Inductive sensors on a take-out robot need something to see: two of these targets mark the ends of a 1700 mm travel, and a third shows that the arm is raised.

- Sensor: M12 barrel, range 4 mm on steel, set to a gap of 2 mm. Its height can be adjusted.
- At a travel end the sensor trips 4 mm beyond the stroke and must stay tripped until the last stop, 35 mm beyond it.
- Each mounting face has two M5 threads, 40 mm apart along the travel. At a travel end the sensor's axis is 10 mm short of the first thread when it trips; with the arm raised, it is midway between the two. The thinnest wall is 6 mm of aluminium.
- Room at the travel ends: 10 mm to either side of the threads' line, and 19.5 mm above the mounting face, where another part passes over.
- Oil mist; no load but its own weight.
- 900 a year, all three places alike.

An ordinary inductive sensor has its full range only on steel, so this is a block of S235 bar, milled and zinc plated against the oil mist.

From the trip point to the last stop the sensor travels 31 mm. With a length of 60 mm its axis still has 29 mm of steel ahead of it there. The width of 16 mm covers the 12 mm barrel and leaves 2 mm free on each side. At 15 mm high, the block passes 4.5 mm under the part that runs over it.

The screw heads must not stand up into a 2 mm gap. They sit in counterbores 10 mm wide and 5.5 mm deep, half a millimetre below the top, where they also fill most of the hole that the sensor would otherwise see. That leaves 9.5 mm of block under each head.

CAD program (CadQuery, mm):

```python
"""Flag."""

import cadquery as cq

CLEARANCE = {3: 3.4, 4: 4.5, 5: 5.5, 6: 6.6, 8: 9, 10: 11, 16: 18, 20: 22}
COUNTERBORE = {4: 8, 5: 10, 6: 11, 8: 15, 20: 33}
FLAG = (60, 16, 15)
FLAG_HOLES = [(-20, 0), (20, 0)]

result = (
    cq.Workplane("XY")
    .box(*FLAG, centered=(True, True, False))
    .faces(">Z")
    .workplane(origin=(0, 0, FLAG[2]))
    .pushPoints(FLAG_HOLES)
    .cboreHole(CLEARANCE[5], COUNTERBORE[5], 5 + 0.5)
)
```
